Please design a compound gear for the middle of a servo's reduction. It spins freely on a fixed Ø1.0 mm steel pin, in grease, at up to 700 rpm. Its underside is z = 0.

Both mates turn on one axis, 6.455 mm away, and both meshes are module 0.3 at 25°. The driver has 9 teeth, shift +0.5, and ends at z 1.25; the reduction is 34:9. The driven wheel has 34 teeth, shift −0.4, and runs from z 1.3 to 3.5; again 34:9. The driver is 3.63 mm across its tips, and its teeth are 0.70 mm thick on the 2.7 mm pitch circle, more than its shift alone gives. The driven wheel is 10.59 mm across, with teeth 0.31 mm thick on the 10.2 mm pitch circle.

A Ø2.4 mm thrust face lies at z −0.05, and the pin's upper socket, also Ø2.4 mm at its mouth, at 3.6. The housing leaves a circle of about 11 mm.

At stall the driver pushes with 5 N and the driven wheel pushes back with 17 N, or about 30 N in a rare hard knock. Yearly quantity: 100,000.

Tooth strength decides the material. On the small teeth, 17 N on 2.2 × 0.3 mm is 26 MPa; tooth form and notch raise that to about 72 MPa. The wheel's thin teeth are estimated at about 80 MPa. That is more than acetal bears, while PBT with 30% glass takes it and still comes out of a mould ready to use. The rare 30 N brings about 127 MPa, close to its strength, so that needs a test.

The wheel has 34 teeth, is 10.47 mm across and 1.1 mm thick. The 9-tooth pinion above it runs up to z = 3.5, the full width of its mate. The bore is 1.03 mm, for 0.03 mm of play, with a lead-in to find the pin.

Three gates feed the wheel from below on a 6 mm circle. Their wells, 0.25 mm deep, lie outside the thrust face. The flows meet midway between the gates, and I turn the pinion so that a tooth's middle stands at each of those three lines. Bending pulls hardest at the tooth's sides, not there.

The part in CadQuery (millimetres):

```python
"""Second gear."""

import math
import cadquery as cq

FINE_LEAD_IN = 0.15


class Gear:
    def __init__(self, teeth, shift, addendum, thinning):  # all but the teeth in modules
        self.teeth, self.shift, self.addendum, self.thinning = teeth, shift, addendum, thinning


class Stage:
    def __init__(self, module, pressure_angle, pinion, wheel):
        self.module, self.pressure_angle, self.pinion, self.wheel = module, pressure_angle, pinion, wheel


STAGES = [
    Stage(0.2, 20, Gear(9, 0.6, 0.95, -0.1), Gear(51, -0.35, 1.25, 0.2)),
    Stage(0.3, 25, Gear(9, 0.5, 1.05, -0.3), Gear(34, -0.55, 1.0, 0.35)),
    Stage(0.3, 25, Gear(9, 0.35, 1.0, -0.1), Gear(34, -0.4, 1.05, 0.15)),
    Stage(0.4, 25, Gear(10, 0.45, 0.85, 0.1), Gear(25, -0.15, 1.2, -0.1)),
]
TIP_CLEARANCE, ROOT_ROUND = 0.2, 0.3  # in modules; the centres' play adds to the clearance
SECOND_B = 1.1
SECOND_H = 3.5
GATES, GATE_RING_D, GATE_WELL_D, GATE_WELL, GATE_D = 3, 6.0, 1.5, 0.25, 0.6  # the stubs of the gates stand in wells, off the running faces
SECOND_PIN_D = 1.0
PIN_PLAY = 0.03


def polar(radius, degrees):
    return radius * math.cos(math.radians(degrees)), radius * math.sin(math.radians(degrees))


def root_radius(stage, gear, mate):
    return stage.module * (gear.teeth / 2 + gear.shift - mate.addendum - TIP_CLEARANCE)


def tip_radius(stage, gear):
    return stage.module * (gear.teeth / 2 + gear.shift + gear.addendum)


def tooth_outline(stage, gear, mate, phase, z):
    """Involute spur teeth with round roots, one of them centred on the angle phase."""
    alpha, step = math.radians(stage.pressure_angle), 360 / gear.teeth
    pitch_r, root_r = stage.module * gear.teeth / 2, root_radius(stage, gear, mate)
    base_r, foot_r, tip_r = pitch_r * math.cos(alpha), root_r + ROOT_ROUND * stage.module, tip_radius(stage, gear)
    at_base = (math.pi / 2 + 2 * gear.shift * math.tan(alpha) - gear.thinning) / gear.teeth + math.tan(alpha) - alpha

    def half_angle(r):
        roll = math.acos(min(base_r / r, 1))
        return math.degrees(at_base - math.tan(roll) + roll)

    flank = [foot_r + share * (tip_r - foot_r) for share in (0, 0.15, 0.35, 0.65, 1)]
    outline = cq.Workplane("XY", origin=(0, 0, z)).moveTo(*polar(foot_r, phase - half_angle(foot_r)))
    for k in range(gear.teeth):
        middle = phase + k * step
        rising = [polar(r, middle - half_angle(r)) for r in flank]
        falling = [polar(r, middle + half_angle(r)) for r in flank[::-1]]
        outline = (
            outline.spline(rising[1:], includeCurrent=True)
            .lineTo(*falling[0])
            .spline(falling[1:], includeCurrent=True)
            .threePointArc(polar(root_r, middle + step / 2), polar(foot_r, middle + step - half_angle(foot_r)))
        )
    return outline.close()


def pinion_outline(stage, toward, z):
    """A tooth points toward the wheel."""
    return tooth_outline(stage, stage.pinion, stage.wheel, toward, z)


def wheel_outline(stage, toward, z):
    """A gap points toward the pinion."""
    return tooth_outline(stage, stage.wheel, stage.pinion, toward + 180 / stage.wheel.teeth, z)


def compound_gear(wheel, wheel_toward, wheel_b, pinion, pinion_toward, height):
    """A wheel with the next stage's pinion on it."""
    return (
        wheel_outline(wheel, wheel_toward, 0)
        .extrude(wheel_b)
        .union(pinion_outline(pinion, pinion_toward, wheel_b).extrude(height - wheel_b))
    )


def pin_bore(bore_d, mouth, top):
    """A gear's running bore, with a lead-in where it drops onto its pin."""
    return (
        cq.Workplane("XZ")
        .polyline([
            (0, mouth),
            (bore_d / 2 + FINE_LEAD_IN, mouth),
            (bore_d / 2, mouth + FINE_LEAD_IN),
            (bore_d / 2, top),
            (0, top),
        ])
        .close()
        .revolve(360, (0, 0), (0, 1))
    )


def gate_wells():
    """Wells in a plastic wheel's underside, each round the longest stub that its gate may leave."""
    well = (
        cq.Workplane("XZ")
        .polyline([
            (GATE_D / 2, 0),
            (GATE_WELL_D / 2, 0),
            (GATE_WELL_D / 2 - GATE_WELL / 2, GATE_WELL),
            (GATE_D / 2, GATE_WELL),
        ])
        .close()
        .revolve(360, (0, 0), (0, 1))
        .val()
    )
    return cq.Workplane("XY").polarArray(GATE_RING_D / 2, 0, 360, GATES).eachpoint(lambda loc: well.moved(loc))


result = (
    compound_gear(STAGES[1], 180, SECOND_B, STAGES[2], 180, SECOND_H)
    .cut(pin_bore(SECOND_PIN_D + PIN_PLAY, 0, SECOND_H))
    .cut(gate_wells())
)
```
